A submerged robot is driven by a water jet from one of two outlets. Each outlet needs a cover that the jet pushes open and that falls shut by itself under water. Yearly need: 100,000.

Datum: the hinge axis, horizontal, at the top of the outlet.
- Hinge: a fixed 2.5 mm steel pin.
- Seat: a plane through the axis, sloping down and outward at 21 degrees from vertical. Its recess is 32.2 mm wide, runs 36.3 mm down the slope and is 2.5 mm deep; the cover may not stand proud of it. A round trough, 5.6 mm across and centred on the axis, is sunk through seat and step over the recess's full width.
- Opening: 27 mm wide, from 4.3 to 33.9 mm below the axis. A gap of 0.5 mm at the edges is allowed.
- Stop: a flat step 0.9 mm below the axis, reaching 5.8 mm inward. The cover must stop at 80 degrees open.
- Jet: 1.5 m/s, up to 1.7 N.

Falling shut under water rules out plastics that float. Acetal, at 1.4 g/cm³, sinks, and it turns freely on a wet steel pin. Because the seat slopes outward, the plate's weight always swings it back against the seat.

The plate is 31.6 mm wide, 36 mm long and 2.5 mm thick, so it fills the recess flush with 0.3 mm of play at each edge. A 4.9 mm barrel along the top carries the pin. Its bore is 2.7 mm in the middle and widens to 3.0 mm at the ends, since a core pin draws out from each side.

Two heels reach 4.5 mm past the axis. At 80 degrees they meet the step, and the cover stops there. The part is injection moulded flat, with only the two core pins as slides.

The part in CadQuery (millimetres):

```python
"""Jet flap."""

from math import radians, tan
import cadquery as cq

DRAFT, FINE_DRAFT = 1.0, 0.6
FLAP_HALF, FLAP_LENGTH, FLAP_T, FLAP_HEEL, FLAP_PIN = 15.8, 36, 2.5, 4.5, (2.5, 38)


def pad(x0, x1, y0, y1, height, r, draft=DRAFT):
    """A drafted rib or block, true at its root."""
    profile = cq.Sketch().rect(x1 - x0, y1 - y0).vertices().fillet(r)
    return (
        cq.Workplane("XY", origin=((x0 + x1) / 2, (y0 + y1) / 2, 0))
        .placeSketch(profile)
        .extrude(height, taper=draft)
    )


def flap_bore(beyond=1):
    """Both pin bores, narrowing from the flap's ends to its middle."""
    end = FLAP_HALF + beyond
    tip_r = (FLAP_PIN[0] + 0.2) / 2
    root_r = tip_r + end * tan(radians(FINE_DRAFT))
    return (
        cq.Workplane("XY")
        .polyline([(-end, 0), (-end, root_r), (0, tip_r), (end, root_r), (end, 0)])
        .close()
        .revolve(360, (0, 0, 0), (1, 0, 0))
    )


def make_jet_flap():
    """Drawn flat: the hinge is the x axis, the plate hangs toward -y with its face up."""
    flap = pad(-FLAP_HALF, FLAP_HALF, -FLAP_LENGTH, 0, FLAP_T, 0.8)
    barrel = cq.Workplane("YZ").circle(FLAP_T - 0.05).extrude(FLAP_HALF - 0.1, both=True)
    flap = flap.union(barrel)
    for way in (1, -1):
        x = way * (FLAP_HALF - 2.8)
        flap = flap.union(pad(x - 2.8, x + 2.8, -1, FLAP_HEEL, FLAP_T, 0.8))  # heels
    return flap.cut(flap_bore())


result = make_jet_flap()
```
